In a small wheel drive, this gear takes the motor's speed down and passes it on to the next shaft. It turns freely on a fixed 2 mm steel pin. Heights are from the gearbox face.
- Driven by a brass pinion: 13 teeth, module 0.4, profile shift +0.35, centre distance 12.2 mm, height 4.5 to 8.5 mm.
- Drives an acetal wheel: 45 teeth, module 0.5, shift -0.35, centre distance 15.25 mm, height 13.2 to 15.7 mm.
- Runs between two posts 4.2 mm across, ending at 4.55 and 15.15 mm.
- About 1,850 rpm in use; 0.062 N m with the motor stalled.
- Greased, but damp air gets in.
- 600,000 a year.

The centre distances fix the teeth: 48 at module 0.4 and 16 at module 0.5. PA6 is unlike both the brass and the acetal it meets, which keeps wear slow, and injection moulding makes wheel and pinion in one piece.

PA6 swells in damp air. At 0.7%, a wheel of 9.8 mm tip radius grows by 0.07 mm. A plain -0.35 shift leaves 0.10 mm between its tips and the brass pinion's roots, so I use -0.45, which leaves 0.14 mm.

The wheel is 3 mm wide, from 4.9 to 7.9 mm. Its underside is dished to a 1.6 mm web, so the plastic stays even in thickness. The pinion runs on up to 15.7 mm to cover the next wheel's full width, and a recess in its end lets the upper post in. The 2.12 mm bore is 10.3 mm long, which keeps this tall gear upright, with 0.15 mm of end play at each post.

The model, in build123d:

```python
"""First gear."""

import math
from build123d import *

def polar(start, length, angle):
    """The point that lies at a length and an angle from another."""
    return start[0] + length * math.cos(math.radians(angle)), start[1] + length * math.sin(math.radians(angle))


AXLE = (0, 0)
MESH_4, MESH_3, MESH_2, MESH_1 = (0.8, 12, 30), (0.7, 12, 30), (0.5, 16, 45), (0.4, 13, 48)  # the pinion passes the motor's pilot hole
MESHES = (MESH_4, MESH_3, MESH_2, MESH_1)
MESH_ANGLES = (34.5, -12.5, 13, -8.5)  # from each shaft to the next
SHIFT = 0.35  # profile shift: plus on pinions, minus on wheels
SWELL_SHIFT = 0.1  # more minus on the first gear's wheel, whose PA6 swells toward the motor's pinion
THINNING = 0.06  # each gear's share of the backlash
PRESSURE_ANGLE = 20
ROOT_FILLET = 0.45  # on the pinions, in modules; the wheels' roots are one full round, and both run into the flanks without a corner
SHAFTS = [AXLE]
for (m, z_pinion, z_wheel), way in zip(MESHES, MESH_ANGLES):
    SHAFTS.append(polar(SHAFTS[-1], m * (z_pinion + z_wheel) / 2, way))
_, SHAFT_3, SHAFT_2, SHAFT_1, MOTOR = SHAFTS
MID_PLANE = (8.4, 12.4)
TOP_PLANE = (13.2, 15.7)
FIRST_PLANE = (4.9, 7.9)  # below the second gear's pinion
HUB_RISE = 0.2
GEAR_BORE, GEAR_HUB, GEAR_WEB = 2.12, 4.6, 1.6
GEAR_RIM = 2.7  # under the roots, in modules
PIN_POST = 4.2
POST_ROOM = 0.5
SUNK_END = TOP_PLANE[0] + GEAR_WEB + HUB_RISE  # the cover's posts reach down into the two upper gears
PINS = [
    (SHAFT_1, 1.75, FIRST_PLANE[0] - HUB_RISE, SUNK_END),
    (SHAFT_2, 1.45, 6.4, SUNK_END),
    (SHAFT_3, 0.95, 4.2, MID_PLANE[1] + HUB_RISE),
]
INSIDE_R = 0.5
DRAFT = 1
LEAD_IN = 0.3


def turned(profile, at=AXLE, rounded=()):
    """A profile (r, z) revolved about the upright axis at a place; the corners listed in rounded get a fillet."""
    face = Face(Wire.make_polygon([(r, 0, z) for r, z in profile]))
    if rounded:
        face = face.fillet_2d(INSIDE_R, [face.vertices().sort_by_distance((r, 0, z))[0] for r, z in rounded])
    return Solid.revolve(face, 360, Axis.Z).moved(Location((*at[:2], 0)))


def lean(height, draft=DRAFT):
    """How far a drafted wall leans over a height."""
    return abs(height) * math.tan(math.radians(draft))


def post(at, d, root, tip, draft=DRAFT):
    """A round boss, or the pin of a hole: d across at its tip, and wider toward its root."""
    return turned([(0, root), (d / 2 + lean(tip - root, draft), root), (d / 2, tip), (0, tip)], at)


def bore(at, d, mouth, end, draft=0.0):
    """A seat with a lead-in at its mouth, d across at its end."""
    r, inward = d / 2 + lean(end - mouth, draft), math.copysign(LEAD_IN, end - mouth)
    return turned([(0, mouth), (r + LEAD_IN, mouth), (r, mouth + inward), (d / 2, end), (0, end)], at)


def tip_radius(module, teeth, shift):
    return module * (teeth / 2 + 1 + shift)


def root_radius(module, teeth, shift):
    return module * (teeth / 2 - 1.25 + shift)


def toothed(module, teeth, shift, z):
    """The face of an involute spur gear with rounded roots and a tooth on +X."""
    alpha = math.radians(PRESSURE_ANGLE)
    base, tip, root = module * teeth / 2 * math.cos(alpha), tip_radius(module, teeth, shift), root_radius(module, teeth, shift)
    thickness = module * (math.pi / 2 + 2 * shift * math.tan(alpha)) - THINNING

    def half_angle(r):
        roll = math.acos(min(base / r, 1))
        return math.degrees(thickness / (module * teeth) + math.tan(alpha) - alpha - math.tan(roll) + roll)

    def fillet_ends(radius):
        """The circle on which a fillet meets the flank, and how far from the tooth's middle it meets the root."""
        centre = root + radius
        if math.hypot(base, radius) > centre:  # inside the base circle the flank is radial
            return math.sqrt(centre**2 - radius**2), half_angle(base) + math.degrees(math.asin(radius / centre))
        return math.hypot(base, math.sqrt(centre**2 - base**2) - radius), half_angle(centre) + math.degrees(radius / base)

    radius = ROOT_FILLET * module
    while shift < 0 and fillet_ends(radius)[1] < 180 / teeth:  # a wheel's two fillets grow until they are one
        radius += 0.001
    foot, toe = fillet_ends(radius)
    radii = [foot + (tip - foot) * k / 4 for k in range(5)]
    edges = []
    for k in range(teeth):
        def point(r, angle, tooth=k):
            return Vector(*polar(AXLE, r, 360 * tooth / teeth + angle), z)
        start, middle, end = point(foot, half_angle(foot)), point(root, 180 / teeth), point(foot, -half_angle(foot), k + 1)
        edges += [
            Edge.make_spline([point(r, -half_angle(r)) for r in radii]),
            Edge.make_three_point_arc(point(tip, -half_angle(tip)), point(tip, 0), point(tip, half_angle(tip))),
            Edge.make_spline([point(r, half_angle(r)) for r in reversed(radii)]),
        ]
        if toe < 180 / teeth:
            land = Edge.make_three_point_arc(point(root, toe), middle, point(root, -toe, k + 1))
            edges += [Edge.make_tangent_arc(land @ 0, -(land % 0), start), land, Edge.make_tangent_arc(land @ 1, land % 1, end)]
        else:
            edges.append(Edge.make_three_point_arc(start, middle, end))
    return Face(Wire(edges))


def wheel_shift(mesh):
    return -SHIFT - SWELL_SHIFT if mesh == MESH_1 else -SHIFT


def rim_radius(mesh):
    """Inside a gear wheel's rim."""
    return root_radius(mesh[0], mesh[2], wheel_shift(mesh)) - GEAR_RIM * mesh[0]


def dish(mesh, hub_d, face, floor):
    """The recess between a gear wheel's hub and its rim."""
    rim, side = rim_radius(mesh), lean(face - floor, 5)
    corners = [(rim - side, floor), (hub_d / 2 + side, floor)]
    return turned([(hub_d / 2, face), (rim, face), *corners], rounded=corners)


wheel_mesh = MESH_1
plane = FIRST_PLANE
pinion_mesh = MESH_2
pinion_end = TOP_PLANE[1]
ends = PINS[0][2:]

joint, back = sorted(plane, key=lambda z: abs(z - pinion_end))
with BuildPart() as gear:
    extrude(toothed(wheel_mesh[0], wheel_mesh[2], wheel_shift(wheel_mesh), plane[0]), amount=plane[1] - plane[0])
    extrude(toothed(*pinion_mesh[:2], SHIFT, joint), amount=pinion_end - joint)
    add(dish(wheel_mesh, GEAR_HUB, back, joint + math.copysign(GEAR_WEB, back - joint)), mode=Mode.SUBTRACT)
    add(post(AXLE, GEAR_HUB, *ends, 0))
    for face, end in zip(sorted((back, pinion_end)), ends):
        if min(back, pinion_end) < end < max(back, pinion_end):  # the pin's post reaches into this end
            add(post(AXLE, PIN_POST + POST_ROOM + (face == back), face, end), mode=Mode.SUBTRACT)
    add([bore(AXLE, GEAR_BORE, ends[0], sum(ends) / 2), bore(AXLE, GEAR_BORE, ends[1], sum(ends) / 2)], mode=Mode.SUBTRACT)

result = gear.part
```
